A toy robot's face, part of a ball of 38 mm radius, opens as two leaves. Design the left leaf; 60,000 a year. Positions are from the ball's middle: x left, y back, z up.
- Shell edge behind it: an arc through y/z -18.3/33.3, -24.6/5 and -33.5/-17.9. The other leaf meets it at x = 0.
- Hinge axis through (29.0, -17.8, 13.5), its top leaning 25° inward. Seats 2.4 mm wide, 10.6 mm overall, gap 6.5 mm. Opens 135°.
- Held shut by a rigid 5 mm clamp barrel at y/z -26.9/32.0, which swings up about -9/39.8 and has a corner behind, its upper flat 35° from the swing; and by a rigid lower clamp, whose lip snaps over a tongue's tip at -41.5/-13.
- A 4 mm hose rises just behind the leaf's top edge, at x 0, y -16.2.
- Contact holder: pegs 2.3 mm over corners at x 6 and 12, z 23, seated at y -19.8. Its strip's tip, at (12, -17.2, 14.4), may yield 0.3 mm.
- Eye: 1.6 mm pegs at x 8.65, z 2.9 and 18.7.
- Lash bars, pushed in from behind, 2.09 mm wide at y -25 and drafted 0.6° a side toward the front, with crush bands 0.15 mm wider: x 15.25, z 5.3 to 15.3; x 19, z 7.5 to 13.3.
- Opened by fingernail.

The leaf has to be a stiff dome that still gives at its two catches. I mould it in ABS with a 1.3 mm skin, stiffened inside by 1 mm ribs: an arc, two spokes and a lip along the seam.

The catches are part of the skin. A horn 3.8 mm wide rises behind the upper barrel and hooks 0.55 mm over it. A tongue 5.6 mm wide enters the lower clamp. Slits 1 mm wide free the strip that carries each one, so the strip bends and the dome does not.

An arm reaches back to the hinge, with a 6.2 mm knuckle and a 2.2 mm pin at either end, 10.4 mm overall. Two posts with 2.2 mm holes take the contact holder. A web below the outer post stops the strip after 0.3 mm. The eye's holes are lengthened by 0.22 mm, so that its barbs can spring in behind the skin. A cupped ear near the outer edge gives the fingernail a hold.

The part in FreeCAD (millimetres):

```python
"""Left door."""

import FreeCAD as App
import Part
from FreeCAD import Vector
from math import cos, radians, sin, tan

BALL_R = 38
WALL = 1.3
DRAFT = 0.6
BARB, SLIT = 0.22, 1  # the depth of the eye's barbs, and the slits that free a spring
SPOKE_ANGLE = 25
FACE_ARC = ((-18.3, 33.3), (-24.6, 5), (-33.5, -17.9))  # the doors' seat, as y and z
BAY_Z = 7.7
HINGE_OUT = 32
HINGE_Y = -17.8
HINGE_HALF, KNUCKLE_HALF, KNUCKLE_D, HINGE_PIN_D = 5.3, 3.1, 4.4, 2.2
PEG_D = 2.2
TOP_PIVOT = (-9, 39.8)
TOP_TILT = 23.5
TOP_REACH = 19.5
TOP_BARREL_D = 5
CATCH_RAMP, HORN_CATCH = 35, 0.55  # the barrel's flat, in degrees from its swing, and how far a horn reaches over it
DOOR_GAP, EAR = 0.1, (23.4, -5.8)
DOOR_RIB_D, DOOR_SPOKES = 38, (-20, -52)
EYE_X = 8.65
EYE_PEGS, EYE_PEG_D = (2.9, 18.7), 1.6
LASHES, LASH_W = ((15.25, 5.3, 15.3), (19, 7.5, 13.3)), 2.15  # x, lowest and highest z
LASH_COLLAR = 1
HORN_X, HORN_BACK, HORN_ROOT = (2, 5.8), -23.1, 28.7
TONGUE_X, TONGUE_Z, TONGUE_TIP = (0.5, 6.1), (-13.7, -12.5), -41.55
HORN_STRIP, TONGUE_ROOT = (-26.2, 26.4), (-36.4, -7.9)  # y and z where slits free the strips of the door that carry them
POSTS_X, POST_Z = (6, 12), 23
STRIP_T = 0.1
STRIP_R = 0.8
STRIP_LEGS, STRIP_BENDS = (3.3, 3.9, 1.2), (50, -90)
STRIP_STOP = 0.3
CELL_FOOT, CELL_TILT = (-17.4, -12.4), 10
CASE_H = 24.5
CASE_WALL = 1.1
AIR_WAY = 2.2
STACK_Y = -CASE_WALL - AIR_WAY
CATHODE_T = 0.4


def polar(origin, length, angle):
    return origin[0] + length * cos(radians(angle)), origin[1] + length * sin(radians(angle))


def tilted(y, z, angle):
    """A frame at y and z, turned about x."""
    return App.Placement(Vector(0, y, z), App.Rotation(Vector(1, 0, 0), angle))


TOP_BARREL = polar(TOP_PIVOT, -TOP_REACH, TOP_TILT)
SPOKE = App.Placement(Vector(), App.Rotation(Vector(0, 1, 0), -SPOKE_ANGLE))  # x runs out to the left and 25° up
CELL = tilted(*CELL_FOOT, -CELL_TILT)
STACK = CELL * tilted(STACK_Y, CASE_H, -DRAFT) * tilted(0, -CASE_H, 0)  # the frame of the fuel cell's electrodes, behind the leaf
CROWN = tilted(*TOP_PIVOT, TOP_TILT)  # -y runs along the top clamp
FAR = 80  # beyond every piece


def rect(u0, u1, v0, v1):
    return Part.Face(Part.makePolygon([Vector(u0, v0, 0), Vector(u1, v0, 0), Vector(u1, v1, 0),
                                       Vector(u0, v1, 0), Vector(u0, v0, 0)]))


def disc(u, v, d):
    return Part.Face(Part.Wire(Part.Circle(Vector(u, v, 0), Vector(0, 0, 1), d / 2).toShape()))


def slot(a, b, width):
    a, b = Vector(*a), Vector(*b)
    along = (b - a).normalize() * (width / 2)
    across = Vector(-along.y, along.x, 0)
    return Part.Face(Part.Wire([
        Part.Arc(a + across, a - along, a - across).toShape(),
        Part.LineSegment(a - across, b - across).toShape(),
        Part.Arc(b - across, b + along, b + across).toShape(),
        Part.LineSegment(b + across, a + across).toShape(),
    ]))


def outline(*corners):
    """A polygon; a third number rounds that corner."""
    points = [Vector(*c[:2]) for c in corners]
    bends = []
    for i, (point, corner) in enumerate(zip(points, corners)):
        start = middle = end = point
        if len(corner) > 2:
            radius = corner[2]
            back = (points[i - 1] - point).normalize()
            ahead = (points[(i + 1) % len(points)] - point).normalize()
            half = back.getAngle(ahead) / 2
            start, end = point + back * (radius / tan(half)), point + ahead * (radius / tan(half))
            middle = point + (back + ahead).normalize() * (radius / sin(half) - radius)
        bends.append((start, middle, end))
    edges = []
    for corner, (start, middle, end), following in zip(corners, bends, bends[1:] + bends[:1]):
        if len(corner) > 2:
            edges.append(Part.Arc(start, middle, end).toShape())
        edges.append(Part.LineSegment(end, following[0]).toShape())
    return Part.Face(Part.Wire(edges))


def arced(start, middle, end, *corners):
    """An arc through three points, closed by way of the corners."""
    start, middle, end = Vector(*start), Vector(*middle), Vector(*end)
    back = Part.makePolygon([end] + [Vector(*c) for c in corners] + [start])
    return Part.Face(Part.Wire([Part.Arc(start, middle, end).toShape()] + back.Edges))


def placed(sketch, axis, at):
    """The sketch set across an axis: "x" (it shows y, z), "y" (x, z) or "z" (x, y)."""
    origin, turn = {"x": (Vector(at, 0, 0), App.Rotation(Vector(1, 1, 1), 120)),
                    "y": (Vector(0, at, 0), App.Rotation(Vector(1, 0, 0), 90)),
                    "z": (Vector(0, 0, at), App.Rotation())}[axis]
    return sketch.transformed(App.Placement(origin, turn).toMatrix())


def prism(sketch, axis, start, end):
    """The sketch extruded along an axis."""
    way = {"x": Vector(1, 0, 0), "y": Vector(0, 1, 0), "z": Vector(0, 0, 1)}[axis]
    return placed(sketch, axis, start).extrude(way * (end - start))


def drafted(profile, axis, start, end, taper=DRAFT):
    """A prism that narrows toward the end by the taper; the profile is a function of its inset."""
    inset = abs(end - start) * tan(radians(taper))
    return Part.makeLoft([placed(profile(0), axis, start).OuterWire,
                          placed(profile(inset), axis, end).OuterWire], True, True)


def hump(profile, axis, low, parting, high):
    """A prism with draft to both sides of its parting."""
    return drafted(profile, axis, parting, low).fuse(drafted(profile, axis, parting, high))


def globe(radius):
    """A ball with its poles and seam out of the face's way."""
    return Part.makeSphere(radius).rotated(Vector(), Vector(0, 0, 1), 90)


def beyond_face(gap=0):
    """All that lies in front of the doors' seat."""
    points = [Vector(y - gap, z, 0) for y, z in FACE_ARC]
    arc = Part.Arc(*points).toShape()
    top = points[0] - arc.tangentAt(arc.FirstParameter) * 1.5
    bottom = points[2] + arc.tangentAt(arc.LastParameter) * 1.5
    return prism(arced(*points, bottom, (-FAR, bottom.y), (-FAR, top.y), top), "x", -FAR, FAR)


def strip_path():
    """The middle line of a terminal, the contact holder's strip, as y and z from its hole: its lower tip, and the centre of its last bend."""
    radius, heading = STRIP_R + STRIP_T / 2, -90
    at = (-STRIP_T / 2, -STRIP_LEGS[0])
    for bend, leg in zip(STRIP_BENDS, STRIP_LEGS[1:]):
        inward = heading + (90 if bend > 0 else -90)
        centre = polar(at, radius, inward)
        heading += bend
        at = polar(polar(centre, radius, inward + 180 + bend), leg, heading)
    return at, centre


def contact_y():
    """Where the terminal's back lies, so that its nose touches the cathode's tab of the fuel cell behind the face."""
    (y, z), lean = strip_path()[1], radians(CELL_TILT + DRAFT)
    face = STACK.multVec(Vector(0, -CATHODE_T, 0))
    return face.y + (POST_Z + z - face.z) * tan(lean) - (STRIP_R + STRIP_T) / cos(lean) - y


def lash_bars(grow, start, end):
    return [drafted(lambda inset: slot((x, low + LASH_W / 2), (x, high - LASH_W / 2), LASH_W + grow - 2 * inset),
                    "y", start, end) for x, low, high in LASHES]


def door_arm():
    """The door's arm, out to its knuckle; in the spoke's frame."""
    r = KNUCKLE_D / 2
    side_view = outline((25.5, -27.4), (28, -26.6, 2), (HINGE_OUT + 0.6, HINGE_Y - r + 0.2),
                        (HINGE_OUT, HINGE_Y), (HINGE_OUT - r, HINGE_Y - 0.4), (27.2, -23.6))
    arm = prism(side_view, "z", -KNUCKLE_HALF - 1, KNUCKLE_HALF + 1)
    arm = arm.fuse(prism(disc(HINGE_OUT, HINGE_Y, KNUCKLE_D), "z", -KNUCKLE_HALF - 1, KNUCKLE_HALF + 1))
    arm = arm.common(hump(lambda inset: rect(20 + inset, 40 - inset, -KNUCKLE_HALF + inset, KNUCKLE_HALF - inset),
                          "y", -32, HINGE_Y, -12))
    # a round pin with a lead-in at each end
    lead = 0.3
    pin_r, shoulder = HINGE_PIN_D / 2, HINGE_HALF - 0.1 - lead
    pin = [Part.makeCylinder(pin_r, 2 * shoulder, Vector(HINGE_OUT, HINGE_Y, -shoulder))]
    for way in (1, -1):
        pin.append(Part.makeCone(pin_r, pin_r - lead, lead, Vector(HINGE_OUT, HINGE_Y, way * shoulder), Vector(0, 0, way)))
    return arm.fuse(pin).removeSplitter()


def horn_notch():
    """Frees the horn's back and the strip of the door under it, and lets the hose through."""
    outer = HORN_X[1] + 0.1 + SLIT
    low = HORN_STRIP[1] + SLIT / 2
    return prism(arced((outer, low), (outer - SLIT / 2, HORN_STRIP[1]), (outer - SLIT, low),
                       (outer - SLIT, HORN_ROOT), (-1, HORN_ROOT), (-1, FAR), (outer, FAR)), "y", -30, -10)


def barrel_section(grow=0):
    """The top clamp's barrel in the clamp's frame: round, but for a corner behind, whose upper flat the horns catch on."""
    r, centre = TOP_BARREL_D / 2 + grow, (-TOP_REACH, 0)
    corner = (r - TOP_REACH, r * tan(radians(CATCH_RAMP / 2)))
    return arced(polar(centre, r, CATCH_RAMP), polar(centre, r, 180 + CATCH_RAMP / 2), (r - TOP_REACH, 0), corner)


def horn():
    """It rises behind the top clamp's barrel, and its lip lies on the barrel's flat."""
    (y, z), r = TOP_BARREL, TOP_BARREL_D / 2
    under, nose = (CROWN.multVec(Vector(0, r - TOP_REACH - HORN_CATCH, up)) for up in (1, 2.5))
    side_view = outline((y + r + 0.05, HORN_ROOT - 0.8), (y + r + 0.05, z), (under.y, under.z), (nose.y, nose.z, 0.5),
                        (HORN_BACK - 0.7, nose.z + 0.05, 1), (HORN_BACK - 0.1, z), (HORN_BACK, HORN_ROOT - 0.8))
    barrel = prism(barrel_section(0.04), "x", 0, 10).transformed(CROWN.toMatrix())
    return prism(side_view, "x", *HORN_X).cut(barrel)


def strip_stop():
    """A web under the door's outer post: the terminal's tip meets it before the strip can take a set."""
    (y, z), back = strip_path()[0], contact_y()
    face, clear = back + y - STRIP_T / 2 - STRIP_STOP, back - STRIP_T - 0.3
    side_view = outline((-36, POST_Z + z - 1), (face, POST_Z + z - 0.8, 0.4), (face, POST_Z + z + 0.9),
                        (clear, POST_Z - STRIP_LEGS[0] - 1), (clear, POST_Z - 1.5), (-36, POST_Z - 1.5))
    web = drafted(lambda inset: rect(POSTS_X[1] - 0.5 + inset, POSTS_X[1] + 0.5 - inset, inset, FAR - inset),
                  "y", face + 0.1, -36, -DRAFT)
    return prism(side_view, "x", 0, 20).common(web)


def door_scoops():
    return [prism(slot((27.8, v), (34, v), 3), "y", -10, -40).transformed(SPOKE.toMatrix())
            for v in (-KNUCKLE_HALF - 1.3, KNUCKLE_HALF + 1.3)]


def door_ribs():
    """An arc, two spokes, and a lip along the seam."""
    arc = prism(disc(0, BAY_Z, DOOR_RIB_D + 1), "y", -20, -40)
    arc = arc.cut(prism(disc(0, BAY_Z, DOOR_RIB_D - 1), "y", -20, -40))
    arc = arc.common(prism(rect(TONGUE_X[1] + SLIT + 1, FAR, -FAR, BAY_Z - 4), "y", -20, -40))
    others = [rect(DOOR_RIB_D / 2, 24.5, -0.5, 0.5).rotated(Vector(), Vector(0, 0, 1), angle).translated(Vector(0, BAY_Z, 0))
              for angle in DOOR_SPOKES]
    others.append(rect(0, DOOR_GAP + 1, TONGUE_ROOT[1] + 0.5, HORN_STRIP[1] - 1.5))
    return arc.fuse([prism(rib, "y", -20, -40) for rib in others]).removeSplitter()


def door():
    inside, middle = globe(BALL_R - WALL), globe(BALL_R - WALL / 2)
    post_end = contact_y() - STRIP_T

    # a cupped ear for the fingernail, near the outer edge
    ear = outline((0, -24), (3.9, -24), (3.7, -31.9, 0.6), (2.6, -31.9, 0.4), (2.5, -29.9, 0.8), (0, -29.9))
    ear = ear.revolve(Vector(), Vector(0, 1, 0), 360)
    ear = ear.rotated(Vector(), Vector(0, 1, 0), 180 + SPOKE_ANGLE)  # the seam lies on the side that is cut off
    ear = ear.translated(Vector(EAR[0], 0, EAR[1]))
    outer_side = rect(-1.4, 5, -5, 5).rotated(Vector(), Vector(0, 0, 1), -SPOKE_ANGLE).translated(Vector(*EAR))
    ear = ear.common(prism(outer_side, "y", -24, -33))
    leaf = globe(BALL_R).fuse(ear).common(beyond_face(DOOR_GAP)).cut(inside)

    # stiffening ribs on the inside
    leaf = leaf.fuse(door_ribs().common(middle).cut(globe(BALL_R - WALL - 0.8)))
    leaf = leaf.common(Part.makeBox(FAR, FAR, 2 * FAR, Vector(DOOR_GAP, -FAR, -FAR)))
    leaf = leaf.cut(door_scoops())
    leaf = leaf.fuse(door_arm().transformed(SPOKE.toMatrix())).removeSplitter()

    # two springy catches: the horn for the top clamp, and the tongue for the bottom clamp
    leaf = leaf.cut(horn_notch()).fuse(horn()).removeSplitter()
    (low, high), edge = TONGUE_Z, TONGUE_X[1] + 0.1
    tongue = outline((-34.5, high + 0.05), (TONGUE_TIP, high, 0.58), (TONGUE_TIP, low, 0.58), (-34.5, low - 0.05))
    tongue = prism(tongue, "x", 0, 10).common(
        drafted(lambda inset: rect(TONGUE_X[0] + inset, TONGUE_X[1] - inset, -FAR + inset, -inset),
                "y", -34.5, TONGUE_TIP - 1))
    leaf = leaf.fuse(tongue.cut(middle)).removeSplitter()
    slit = outline((-1, low - 0.2 - SLIT), (edge + SLIT, low - 0.2 - SLIT), (edge + SLIT, TONGUE_ROOT[1]),
                   (edge, TONGUE_ROOT[1]), (edge, low - 0.2), (-1, low - 0.2))
    leaf = leaf.cut(prism(slit, "y", -30, -42))

    # posts for the contact holder, holes for the eye and the lashes
    for x in POSTS_X:
        post = Part.makeCone(4.2 / 2, 4.6 / 2, post_end + 32, Vector(x, post_end, POST_Z), Vector(0, -1, 0))
        leaf = leaf.fuse(post.common(middle))
        leaf = leaf.cut(prism(disc(x, POST_Z, PEG_D), "y", post_end + 1, post_end - 5))
    leaf = leaf.fuse(strip_stop().common(middle)).removeSplitter()
    leaf = leaf.cut([prism(slot((EYE_X, z), (EYE_X, z + out), EYE_PEG_D), "y", -28, -40)
                     for z, out in zip(EYE_PEGS, (-BARB, BARB))])
    bars = lash_bars(2.2, -40, -25)
    collars = bars[0].fuse(bars[1:]).common(middle).cut(globe(BALL_R - WALL - LASH_COLLAR))
    leaf = leaf.fuse(collars).cut(lash_bars(0, -25, -40))
    return leaf.removeSplitter()


result = door()
Part.show(result)
```
